A round mast, 160 mm in diameter and painted, rises through a 186 mm opening in the robot's plastic hood. Fill the ring-shaped gap neatly, so that a sealing tape under the hood has something round to close on.

Heights are from the ground, on the mast's axis. The hood slopes: its surface meets the opening at about 725 mm behind and 752 mm in front, and skin and tape together are 6 mm thick. A rubber ring, 174 mm across outside, grips the mast above and rests on your part at 771 mm. The part must hold on to the mast, with nothing showing above the hood, and go on from the mast's top. The tube isn't quite round. Sun, rain, −25 to 55 °C. We need 100 a year.

A plain ring will do, tall enough to pass through the sloping hood at every point. I turn it from thick-walled ABS tube and paint it to match the hood.

It reaches from 712 to 771 mm. The lower end lies below the tape even at the back, where skin and tape end near 719 mm, and the upper end meets the rubber ring. The outside is 184 mm, which leaves 1 mm all round in the hood's opening. The bore is 162 mm: 1 mm of room round the mast takes up paint and a tube that isn't round, and lets the ring slide down from the top.

Three M6 threads, evenly spaced at 720 mm, take set screws that centre it and hold it on the mast. At that height they are hidden under the hood. The 11 mm wall gives their threads enough length in plastic. Chamfers of 1.5 mm soften the visible rim.

The model, in CadQuery:

```python
"""Mast collar."""

import cadquery as cq

COLLAR_D = 184
MAST_D = 160
COLLAR_Z = (712, 771)

result = (
    cq.Workplane("XY", origin=(0, 0, COLLAR_Z[0]))
    .circle(COLLAR_D / 2)
    .circle((MAST_D + 2) / 2)  # room for the tube's ovality and its coat
    .extrude(COLLAR_Z[1] - COLLAR_Z[0])
    .edges("%CIRCLE")
    .chamfer(1.5)
)

hole = cq.Workplane("XZ", origin=(0, 0, COLLAR_Z[0] + 8)).circle(6 / 2).extrude(-(COLLAR_D / 2 + 1))
for k in range(3):
    result = result.cut(hole.rotate((0, 0, 0), (0, 0, 1), 360 * k / 3))
```
